This part seals the joint between two identical stainless steel vacuum flanges. It is used once; 50,000 are needed a year. Diameters are about the joint axis and depths are from each flange face.

- Recess wall: 120.6 to 120.8 mm diameter. It must centre the part within 0.25 mm.
- Circular knife edge on each side: tip diameter 115.3 mm, depth 0.65 mm, tip radius up to 0.15 mm, outer flank at 20° to the flange face.
- Floor inside each knife: depth 1.2 mm.
- The flange faces must meet under no more than 190 kN in total.
- A central passage of 100 mm diameter stays clear.
- Air outside, 1e-12 mbar inside; hydrogen may be present.
- Temperature -200 to 450 °C; the steel expands by 17 millionths per kelvin.
- It may be fitted either way up.

With the flanges closed, the knife tips are 1.30 mm apart and the floors 2.40 mm apart, so the thickness must lie between. Strip of 2.03 mm gives a bite of 0.37 mm a side, over twice the tip radius, and clears each floor by 0.18 mm.

The material is bare oxygen-free copper. It expands like the steel, resists hot hydrogen and yields under the knives. Quarter-hard temper keeps the estimated closing force at 130 to 185 kN for the nominal thickness, still to be tested. It can take 450 °C only as a peak: long bakes above 300 °C soften the copper, and the bolts then need retightening.

An outside diameter of 120.47 mm enters the smallest recess and sits at most 0.16 mm off centre in the largest, before tolerances. When the ring is centred, displaced copper can also reach the wall. The 101.75 mm bore clears the passage even with the ring off centre, and leaves a ring 9.36 mm wide that handles without bending easily.

A compound die cuts both circles in one stroke, so they are concentric, and the smooth rolled faces do the sealing. Both faces are plain, so either can go down.

The model, in CadQuery:

```python
"""Gasket. Flat ring; the knife edges of two CF100 flanges bite into its faces on a 115.3 circle.

Z=0 is the ring's lower face; the flange faces meet at half its thickness.
"""

import cadquery as cq

IN = 25.4

OUTSIDE_D = 4.743 * IN  # +-0.05; centres in the 120.6 recess of a CF100 flange (ISO 3669)
BORE_D = 4.006 * IN  # clears the bore of a 4 in tube
THICKNESS = 0.080 * IN  # CF gasket gauge: each knife edge bites 0.37 as the flanges meet

gasket = (
    cq.Workplane("XY")
    .circle(OUTSIDE_D / 2)
    .circle(BORE_D / 2)
    .extrude(THICKNESS)
)

result = gasket
```
